Six rivets hold together the plastic cassettes of a three-pole circuit breaker. Each runs through the whole stack, which is 52.5 mm wide.

- The holes are 3.05 mm at the outer sides and narrow to 2.84 mm inside.
- At each side the hole ends in a round seat, 5 mm wide and 1 mm deep, so the plastic to be clamped is 50.5 mm thick.
- Nothing may stand out of the seats, because breakers are mounted side by side.
- The holes run past live parts of all three poles, at 440 V. Plastic bosses enclose them, and in each pole a sleeve on one shell laps 5.4 mm into the other, so the rivet may be of metal.
- The rivet is closed in place, against glass-filled nylon that must not crack.
- Gas from a 10 kA short circuit tries to part the shells. That force is not known and has to be covered by test.
- The joint is never reopened.
- Yearly need: 6,000,000.

The joint is permanent and its seats are plastic, so the rivet has to close with little force. A solid shank would have to be upset hard against the nylon. A tube only needs its thin rim rolled outward. I cut it from brass tube, soft enough to spread without splitting, and nickel plate it before assembly.

- **Shank:** 2.7 mm outside passes the 2.84 mm narrowest point of the holes. The wall is 0.4 mm, which leaves π/4 × (2.7² - 1.9²) = 2.9 mm² of brass to carry the pull.
- **Heads:** both ends are rolled to 4.3 mm. That fits the 5 mm seat and overlaps the 3.05 mm hole by about 0.6 mm all round.
- **Length:** 50.5 mm between the heads and 51.3 mm overall as closed, so each end lies 0.6 mm below the side of the breaker.

Whether six of them hold the shells in a 10 kA fault is to be tested.

The model, in build123d:

```python
"""Rivet. A tube, rolled over at both ends."""

from build123d import *

POLES = 3
PITCH = 17.5
SIDE = PITCH / 2
RIVET_D = 2.7
RIVET_WALL = 0.4
RIVET_HEAD = 4.3
SINK = 1


def outline(*points):
    """A polygon; a third number rounds that corner."""
    with BuildSketch() as shape:
        with BuildLine():
            Polyline([tuple(p)[:2] for p in points], close=True)
        make_face()
        for x, y, *radius in points:
            if any(radius):
                fillet(shape.vertices().sort_by_distance((x, y, 0))[0], radius[0])
    return shape.sketch


def turned(*profile):
    """A round piece from its half section."""
    with BuildPart() as piece:
        with BuildSketch(Plane.XZ):
            add(outline(*profile))
        revolve(axis=Axis.Z)
    return piece.part


r, grip, t = RIVET_D / 2, POLES * SIDE - SINK, RIVET_WALL
end = [(r, grip), (RIVET_HEAD / 2, grip), (RIVET_HEAD / 2, grip + t, 0.3), (r - t, grip + t, 0.5)]

result = turned(*end, *[(x, -z, *corner) for x, z, *corner in reversed(end)])
```
